To shake dust out of a panel filter, a small motor turns an unbalanced weight. Design the weight.

The motor runs at 3,000 rpm on an 8 mm plain round shaft that sticks out 24 mm from its front face. Measured from that face, a 3 mm bracket takes the first 3 mm. The heads of its two screws, 14.5 mm to either side of the shaft, stand out another 2.2 mm. A steel bar lies 42 mm below the shaft, and the weight must pass it freely.

We want a rotating force between 70 and 100 N. Less doesn't clear the filter; more is hard on the motor's ball bearings. The motor gives 0.1 N m, so starting is no worry if the weight stays small.

It must not creep along or round the shaft, and a fitter should be able to put it on from the shaft's end with a hexagon key. Dusty air, short runs. One a machine, 100 a year.

Force is mass times offset times speed squared, so a dense, compact lump works best. I cut it by laser from 12 mm S235 plate, which needs no turning, then zinc plate it and ream the bore last, to 8 H7, because plating would tighten a finished bore on the shaft.

The outline is drawn taut round two circles: 11 mm radius at the shaft, and 17 mm radius set 11 mm off it. That gives about 89 g with its centre 9.9 mm from the axis. At 314 rad/s the force is 0.089 × 0.0099 × 314² = 87 N, in the middle of the range.

The tip sweeps a radius of 28 mm and clears the bar by 14. The 12 mm thickness fits on the free shaft: set from 11 to 23 mm off the motor's face, it passes the bracket's screw heads by 5.8 mm.

An M6 set screw enters through the narrow end. There it has 7 mm of thread, its hole takes metal only from the light side, and the pull of the heavy side presses the shaft against the screw. It goes in with medium thread locker, or the shaking would work it loose.

The part in build123d (millimetres):

```python
"""Eccentric. The origin is on the shaft's axis in the middle of the thickness, 17 mm from the motor's front face.
Z runs along the shaft, and the heavy side points to +Y."""

import math
from build123d import *

X, Y, Z = Vector(1, 0, 0), Vector(0, 1, 0), Vector(0, 0, 1)
UP = (Align.CENTER, Align.CENTER, Align.MIN)
CUT = Mode.SUBTRACT


def at(x, y, z, axis=Z):
    """A place whose z points along axis. Along -Y its x and y are the part's X and Z."""
    return Plane((x, y, z), Y if abs(axis.X) > 0.99 else X, axis).location


def polar(radius, angle, centre=(0, 0)):
    return centre[0] + radius * math.cos(math.radians(angle)), centre[1] + radius * math.sin(math.radians(angle))


def on(place, points, z=0, under=False):
    """Places at points (x, y) of place, raised by z; under: turned over to point the other way."""
    return [place * Pos(x, y, z) * Rot(180 * under, 0, 0) for x, y in points]


DATUM = Location()


def wrapped(*circles):
    """A face drawn taut round circles (x, y, radius), given anticlockwise."""
    normals = [math.degrees(math.atan2(b[1] - a[1], b[0] - a[0]) - math.acos((a[2] - b[2]) / math.dist(a[:2], b[:2]))) for a, b in zip(circles, circles[1:] + circles[:1])]
    with BuildSketch() as sketch:
        with BuildLine():
            for a, b, came, leaves in zip(circles, circles[1:] + circles[:1], normals[-1:] + normals[:-1], normals):
                CenterArc(a[:2], a[2], came, (leaves - came) % 360)
                Line(polar(a[2], leaves, a), polar(b[2], leaves, b))
        make_face()
    return sketch.sketch


def rod(diameter, start, end, points=((0, 0),), place=DATUM, mode=Mode.ADD):
    """Cylinders along z of place."""
    with Locations(*on(place, points, start)):
        Cylinder(diameter / 2, end - start, align=UP, mode=mode)


ECCENTRIC_R, ECCENTRIC_T = 11, 12


def eccentric_blank():
    with BuildPart() as weight:
        with BuildSketch():
            add(wrapped((0, 0, ECCENTRIC_R), (0, ECCENTRIC_R, 17)))
            Circle(4, mode=CUT)
        extrude(amount=ECCENTRIC_T / 2, both=True)
    return weight.part


with BuildPart() as weight:
    add(eccentric_blank())
    rod(6, 0, ECCENTRIC_R + 1, place=at(0, 0, 0, -Y), mode=CUT)

result = weight.part
```
